- Front end of the running lanes in a see-through treadmill cage; it holds the front ends of the lane dividers.
- Datum: mid-width, level with the top edges of the deck's side plates; z up.
- Bonded between side walls 426 apart; lids lie at z 100.
- The cage is lowered onto the deck, whose side plates stand 424.1 apart inside.
- Behind and below turns a belt on a roller: axis 19 behind this wall's rear face, at z -39, radius 26.5 with the belt. It can move 6 forward. Paws, of rats or of mice, must not get under the wall.
- Three fixed dividers, 5 mm sheet within 5%, at x 0 and ±107.
- Four removable dividers, 3 mm sheet, at x ±53.5 and ±160.5. They drop in from above without tools, and their square ears rest at z 15.
- Washed daily. 30 a year.

The wall has to hold seven dividers upright, so I use 8 mm clear acrylic and mill grooves 3 mm deep, which leaves 5 mm behind them. The outline is cut by laser.

The fixed dividers get grooves 5.4 mm wide from top to bottom, enough for the thickest sheet at 5.25 mm; cement fills the rest. The removable ones slide in grooves of 3.6 mm that stop at z 15. A cutter leaves a round end there, on which a square ear would sit badly. A short cross cut, 8 × 3.2 mm, makes a flat seat.

Below the plates' top edges the wall narrows to 421.7 mm and reaches down to z -11.5. Chamfers of 3 mm at the lower corners lead it in between the side plates.

That height goes with a place further back than the brief's. With the rear face 19 mm before the roller's axis, a lower edge at z -14 clears the belt by only 1.7 mm when the roller is fully forward, so it can't go much lower; yet it stands 4.9 mm from the belt when the roller is back. A mouse's paw is only about 2 mm thick and gets through. So I ask the cage's designer to set the wall 14 mm further back, over the top of the roller, with its rear face 5 mm before the axis. That leaves 1.5 mm over the belt, and 1 mm with the roller fully forward. Of the designers of the seven dividers, and of the strips that line the side walls beside the belt, I ask that these get 14 mm shorter at the front. Until they all agree, the wall must not be made: at the brief's place its edge, now higher, would stand 6.9 mm from the belt.

CAD program (FreeCAD, mm):

```python
"""Lane wall, lying on its front face: y here is the brief's z, and the grooved rear face is on top."""

import FreeCAD as App
import Part
from FreeCAD import Vector

PLATE_T = 7.94
SIDE_OUT = 220
SIDE_IN = SIDE_OUT - PLATE_T
LANE_PITCH, LANES, WALL_T, PANEL_T, MOUSE_T = 107, 4, 8, 5, 3
LANE_X = [(k - (LANES - 1) / 2) * LANE_PITCH for k in range(LANES)]
DIVIDER_X = [(k - LANES / 2) * LANE_PITCH for k in range(1, LANES)]
CAGE_OUT = SIDE_OUT + 1
CAGE_H = 100
CAGE_IN = CAGE_OUT - WALL_T
LANE_WALL_FOOT = -11.5  # 1 above the belt's top: the wall stands over the top of the roller
GROOVE, MOUSE_STOP, MOUSE_PLAY, STOP_CUT = 3, 15, 0.6, (8, 3.2)
DIVIDER_PLAY = 0.4
LEAD_IN = 3


def slot(x, y, z, length, width, height):
    r = width / 2
    h = length / 2 - r
    a, b = Vector(x - h, y - r, z), Vector(x + h, y - r, z)
    c, d = Vector(x + h, y + r, z), Vector(x - h, y + r, z)
    wire = Part.Wire([
        Part.LineSegment(a, b).toShape(),
        Part.Arc(b, Vector(x + h + r, y, z), c).toShape(),
        Part.LineSegment(c, d).toShape(),
        Part.Arc(d, Vector(x - h - r, y, z), a).toShape(),
    ])
    return Part.Face(wire).extrude(Vector(0, 0, height))


def lane_grooves():
    """Through grooves take the bonded dividers; stopped ones, ending in a cross cut, take the mouse dividers."""
    z = WALL_T - GROOVE
    grooves = []
    for x in DIVIDER_X:
        w = PANEL_T + DIVIDER_PLAY
        grooves.append(Part.makeBox(w, 3 * CAGE_H, GROOVE, Vector(x - w / 2, -CAGE_H / 2, z)))
    for x in LANE_X:
        w = MOUSE_T + MOUSE_PLAY
        groove = Part.makeBox(w, CAGE_H, GROOVE, Vector(x - w / 2, MOUSE_STOP, z))
        stop = slot(x, MOUSE_STOP + STOP_CUT[1] / 2, z, STOP_CUT[0], STOP_CUT[1], GROOVE)
        grooves.append(groove.fuse(stop).removeSplitter())
    return grooves


def lane_wall_blank():
    foot = SIDE_IN - 1.2
    right = [
        (foot - LEAD_IN, LANE_WALL_FOOT),
        (foot, LANE_WALL_FOOT + LEAD_IN),
        (foot, 0.5),
        (CAGE_IN, 0.5),
        (CAGE_IN, CAGE_H),
    ]
    points = [Vector(x, y, 0) for x, y in right]
    points += [Vector(-x, y, 0) for x, y in reversed(right)]
    return Part.Face(Part.makePolygon(points + points[:1]))


wall = lane_wall_blank().extrude(Vector(0, 0, WALL_T))
result = wall.cut(lane_grooves()).removeSplitter()
Part.show(result)
```
